- Carries the stator of a generator's alternator on the engine and lets cooling air in.
- Datum: the crankcase's machined face, u = 0; u points away from the engine along the crank's axis.
- Crankcase: a bore of 41.3, free for 2.5 deep; four M8 threads on a 92 circle. Three bolt heads and the oil filler's root stand proud near the face. Round its bosses the crankcase's wall lies at u = -4 and reaches at least 69 out from the axis, its rim rounded by 6.
- Stator: bore 40, its face at u = 28, three M6 bolts on a 54 circle. Its coil ends, with the insulation between them, reach back to u = 17.
- The rotor runs round the stator with a gap of 0.8; its rim begins at u = 24. The crank that drives it, up to 25 across, passes through housing and stator.
- End cover: 180 across, at u = 22, three M5 screws on a 198 circle.
- Stator leads leave through a 12 mm grommet.
- Load: 13 N m of torque. The alternator loses 250 W to the air.
- Outdoors; no finger may reach the rotor (IP2X); 30,000 a year.

The gap of 0.8 rules the design: stator and crank must share one axis. Two turned spigots see to that, 41.25 in the crankcase's bore and 39.95 in the stator's. Each has 0.05 of play, so the two fits together let the stator sit off centre by 0.05 at most, a sixteenth of the gap.

The rest is a dish with bosses, ribs and windows, which A380 die casting forms in one shot. Only spigots, seats, threads and the grommet's hole are machined.

The floor is 4 thick at the M8 bolts and 3.5 outside them. A ribbed hub lifts the stator to u = 28, which leaves 13 mm between floor and coil ends for air and leads. The rim ends at u = 22, 2 short of the rotor, and carries three lugs for the cover.

Eight drafted inlets, 17 wide, ring the floor outside the M8 bolts. The crankcase's wall close behind them leaves gaps under 8 open, seen along the crank. Aslant, past the wall's rounded rim, they measure up to 11.5, which still stops the 12 mm test finger. Further holes clear the bolt heads and the filler's root. The torque is light: 13 N m on the 46 mm bolt radius is 71 N a bolt.

The model, in CadQuery:

```python
"""End housing. X is the crank's axis and points toward the engine; the brief's u is -78 - X."""

import math
import cadquery as cq

CLEAR = {3: 3.4, 4: 4.5, 5: 5.5, 6: 6.6, 8: 9}
PITCH = {3: 0.5, 4: 0.7, 5: 0.8, 6: 1, 8: 1.25}
LEAD_IN, LEAD_IN_L = 0.3, 0.8  # the taper that starts a close fit
STOCK = 0.6  # left on die castings for machining
SEAL_D = 41.3
COVER_BOSS_X = -78
COVER_BOLTS = [(59, 59), (77, -40), (-66, -94), (-124, -30), (-51, 62), (36, -94)]
OIL_NECK = (-73, 112, -59)
OIL_NECK_RISE = 19
OIL_NECK_L = 58
HOUSING_D = 180
HOUSING_X = -100
HOUSING_PCD = 92
HOUSING_FLOOR = 4
HOUSING_PILOT = 2
END_COVER_PCD = 198
HOUSING_VENT_PCD, HOUSING_VENT_W = 137, 17  # air inlets; the crankcase's wall behind them keeps fingers out (IP2X)
STATOR_BORE = 40
STATOR_X = -106
STATOR_PCD = 54
STATOR_SPIGOT = 6


def polar(r, degrees):
    return r * math.cos(math.radians(degrees)), r * math.sin(math.radians(degrees))


def circle_of(pcd, count, start=0):
    return [polar(pcd / 2, start + k * 360 / count) for k in range(count)]


def across(x):
    """The workplane across the shaft at x."""
    return cq.Workplane("YZ", origin=(x, 0, 0))


def pegs(d, a, b, at, draft=0):
    """Round bodies from a to b along X, d across at a."""
    return across(a).pushPoints(at).circle(d / 2).extrude(b - a, taper=draft)


def led_in(d, a, b, way=-1):
    """The profile of a shaft from a to b, with a lead-in at b; with way 1, that of a bore."""
    return [(d / 2, a), (d / 2, b - math.copysign(LEAD_IN_L, b - a)), (d / 2 + way * LEAD_IN, b)]


END_COVER_BOLTS = circle_of(END_COVER_PCD, 3)
OIL_RUN = polar(OIL_NECK_L - 3, OIL_NECK_RISE)
OIL_ROOT = (OIL_NECK[1] - OIL_RUN[0], OIL_NECK[2] - OIL_RUN[1])
HOUSING_BOLTS = circle_of(HOUSING_PCD, 4, 45)
STATOR_BOLTS = circle_of(STATOR_PCD, 3)
STATOR_TAP_END, END_COVER_TAP_END = STATOR_X + 14, HOUSING_X + 9
GROMMET_ANGLE = -67
STATOR_GROMMET_D = 12


def end_housing_casting():
    r, back, floor, shoulder = HOUSING_D / 2, COVER_BOSS_X, COVER_BOSS_X - HOUSING_FLOOR, STATOR_X - STOCK

    # (radius, place along X)
    points = [
        (17.6, back + HOUSING_PILOT),
        (SEAL_D / 2 + STOCK, back + HOUSING_PILOT),
        (SEAL_D / 2 + 1, back + STOCK),
        (54, back + STOCK),
        (56, back - 0.5),
        (r - 1.9, back - 0.5),
        (r, HOUSING_X),
        (r - 3, HOUSING_X),
        (r - 4.6, floor),
        (23, floor),
        (22.3, shoulder),
        (STATOR_BORE / 2 + 0.9, shoulder),
        (STATOR_BORE / 2 + STOCK, STATOR_X - STATOR_SPIGOT),
        (16.8, STATOR_X - STATOR_SPIGOT),
    ]
    profile = cq.Sketch().polygon([*points, points[0]])
    for u, v, radius in ((r - 1.9, back - 0.5, 3), (r - 4.6, floor, 1), (23, floor, 1.5)):
        profile = profile.reset().vertices(cq.selectors.NearestToPointSelector((u, v, 0))).fillet(radius)
    body = cq.Workplane("YX").placeSketch(profile.reset()).revolve()

    body = body.union(pegs(13, floor, shoulder, STATOR_BOLTS, 1.5))

    # end cover lugs: a 12 mm and a 10 mm circle joined by their tangents
    outer, inner = END_COVER_PCD / 2, 0.93 * END_COVER_PCD / 2
    c = -(6 - 5) / (outer - inner)
    s = math.sqrt(1 - c**2)
    lug = (
        across(HOUSING_X)
        .moveTo(outer + 6 * c, -6 * s)
        .threePointArc((outer + 6, 0), (outer + 6 * c, 6 * s))
        .lineTo(inner + 5 * c, 5 * s)
        .threePointArc((inner - 5, 0), (inner + 5 * c, -5 * s))
        .close()
        .extrude(END_COVER_TAP_END - HOUSING_X, taper=1.5)
    )
    for k in range(3):
        body = body.union(lug.rotate((0, 0, 0), (1, 0, 0), k * 120))

    ribs = across(floor).polarArray(28.5, 60, 360, 3).rect(15, 3.6).extrude(-12, taper=2)
    body = body.union(ribs)

    vent_u, vent_v = polar(HOUSING_VENT_PCD / 2, 7)
    air_inlets = (
        across(back)
        .polarArray(vent_u, 0, 360, 8)
        .slot2D(2 * vent_v + HOUSING_VENT_W, HOUSING_VENT_W, 90)
        .extrude(floor - 0.5 - back, taper=3)
    )
    return (
        body.cut(air_inlets)
        .cut(pegs(20, back, floor - 0.5, [*COVER_BOLTS[:2], COVER_BOLTS[4]], 3))  # clear three bolts' heads
        .cut(pegs(27, back, floor - 3, [OIL_ROOT], 3))  # clears the oil neck
        .cut(pegs(CLEAR[8] + 0.4, floor, back + STOCK, HOUSING_BOLTS, 2.5))
        .cut(pegs(6 - 1.6, STATOR_X - STOCK, STATOR_TAP_END - STOCK, STATOR_BOLTS, 1))
        .cut(pegs(7, back + STOCK, floor - 3, STATOR_BOLTS, 3))
    )


SPIGOT_PLAY = 0.05
PILOT_SEAT = led_in(SEAL_D - SPIGOT_PLAY, COVER_BOSS_X, COVER_BOSS_X + HOUSING_PILOT)
STATOR_SEAT = led_in(STATOR_BORE - SPIGOT_PLAY, STATOR_X, STATOR_X - STATOR_SPIGOT)

part = end_housing_casting()
for spigot, face in ((PILOT_SEAT, 58), (STATOR_SEAT, 38)):
    seat = [*spigot, (face, spigot[-1][1]), (face, spigot[0][1])]
    part = part.cut(cq.Workplane("YX").polyline(seat).close().revolve())

# blind M6 threads, whose tap drill goes two pitches further, and M5 threads right through the lugs
part = part.cut(pegs(6, STATOR_X, STATOR_TAP_END, STATOR_BOLTS))
part = part.cut(pegs(6 - PITCH[6], STATOR_TAP_END, STATOR_TAP_END + 2 * PITCH[6], STATOR_BOLTS))
part = part.cut(pegs(5, HOUSING_X, END_COVER_TAP_END, END_COVER_BOLTS))

stator_grommet = (
    cq.Workplane("XY")
    .circle(STATOR_GROMMET_D / 2)
    .extrude(3, both=True)
    .rotate((0, 0, 0), (0, 1, 0), 5)
    .translate((HOUSING_X + 9, 0, HOUSING_D / 2 - 2.3))
    .rotate((0, 0, 0), (1, 0, 0), GROMMET_ANGLE)
)
result = part.cut(stator_grommet)
```
